- Closes the rear of a robot's upper arm, and ties its two steel walls together between top and elbow. It comes off for work on the leads.
- Datum: elbow axis height, arm's middle; z up.
- Rear flanges of the walls lie in one plane. The arm's rear face is 84 mm wide from z −29 to 160, tapers to 45 mm at z 202 and keeps that width to its top at z 287.8.
- M3 nuts in the flanges: x ±14.5 at z 207.5 and 276.5; x ±33 at z −24, 125.5 and 154.
- Lead clips are glued inside at x 0, z 155 and 190, and at x 12 in the left arm or −12 in the right, z 126; they need flat ground.
- The arm twists under up to 26 N m. Every gram here loads the shoulder's motor.
- Dry rooms, 240 a year.

A flat plate does all of this, so it is laser-cut and coated, with no bends. Weight picks the metal: in 2 mm 5052 it comes to about 0.12 kg, where even 1.5 mm steel would be about 0.26 kg, carried on a moving arm.

The outline follows the arm's rear face 0.5 mm inside its upright edges: 83 mm wide below, 44 mm above, with a taper between. That taper starts at z 162, 2 mm higher than the arm's, so its lower end stands up to 0.4 mm outside it. The plate ends 1.5 mm below the arm's top. Corners have 2 mm radii.

Ten M3 screws go through 3.4 mm holes into the flanges. They hold the two walls at their distance along the whole height. The middle is left free of holes, which gives the clips a plain surface to stick to.

CAD program (build123d, mm):

```python
"""Back plate."""

import math
from build123d import *

J3_TO_J4 = 287.8
CLEAR = {2: 2.4, 2.5: 2.9, 3: 3.4, 4: 4.5, 5: 5.5, 6: 6.6, 8: 9}
ARM_W = 84
ARM_T = 1.5
ARM_BACK = 43.5
BACK_T = 2
FACET_Y, FACET_BOTTOM, FLANGE_TOP, FLANGE_BOTTOM = 24, 202, 160, -29
FACET_X = ARM_W / 2 - (ARM_BACK - FACET_Y)
BACK_TAB_SCREWS = [(14.5, 276.5), (14.5, 207.5)]
BACK_FLANGE_SCREWS = [(33, 154), (33, 125.5), (33, -24)]
Y = Vector(0, 1, 0)
CUT = Mode.SUBTRACT
BOTH = (1, -1)


def at_y(y):
    """Sketched in x and z; it extrudes toward -y."""
    return Plane.XZ.offset(-y)


def on_y(y, points):
    return [(x, y, z) for x, z in points]


def paired(points):
    """Each point and its mirror image across the second axis."""
    return [(s * u, v) for s in BOTH for u, v in points]


def symmetric(half):
    """The corners of a whole outline from those of its right half."""
    return [*half, *[(-p[0], *p[1:]) for p in reversed(half)]]


def outline(corners):
    """A face from its corners: (u, v), or (u, v, radius) where the corner is rounded."""
    points, edges, ends = [Vector(*c[:2]) for c in corners], [], []
    for k, (corner, p) in enumerate(zip(corners, points)):
        back, ahead = (points[k - 1] - p).normalized(), (points[(k + 1) % len(points)] - p).normalized()
        r = corner[2] if len(corner) > 2 else 0
        half = math.radians(back.get_angle(ahead)) / 2
        ends.append((p + back * (r / math.tan(half)), p + (back + ahead).normalized() * (r / math.sin(half) - r), p + ahead * (r / math.tan(half))) if r else (p, p, p))
    for k, (start, middle, end) in enumerate(ends):
        if (start - ends[k - 1][2]).length > 1e-6:
            edges.append(Edge.make_line(ends[k - 1][2], start))
        if (start - end).length > 1e-6:
            edges.append(Edge.make_three_point_arc(start, middle, end))
    face = Face(Wire(edges))
    return face if face.normal_at().Z > 0 else -face


def posts(feet, way, d, length, mode=Mode.ADD):
    with Locations(*[Plane(p, z_dir=way) for p in feet]):
        Cylinder(d / 2, length, align=(Align.CENTER, Align.CENTER, Align.MIN), mode=mode)


def drill(mouths, way, d, depth):
    posts(mouths, way, d, depth, CUT)


narrow, wide = FACET_X - 0.5, ARM_W / 2 - 0.5
with BuildPart() as plate:
    with BuildSketch(at_y(ARM_BACK)):
        add(outline(symmetric([(wide, FLANGE_BOTTOM, 2), (wide, FLANGE_TOP + 2, 2), (narrow, FACET_BOTTOM, 2), (narrow, J3_TO_J4 - ARM_T, 2)])))
    extrude(amount=-BACK_T)
    drill(on_y(ARM_BACK, paired(BACK_TAB_SCREWS + BACK_FLANGE_SCREWS)), Y, CLEAR[3], BACK_T)

result = plate.part
```
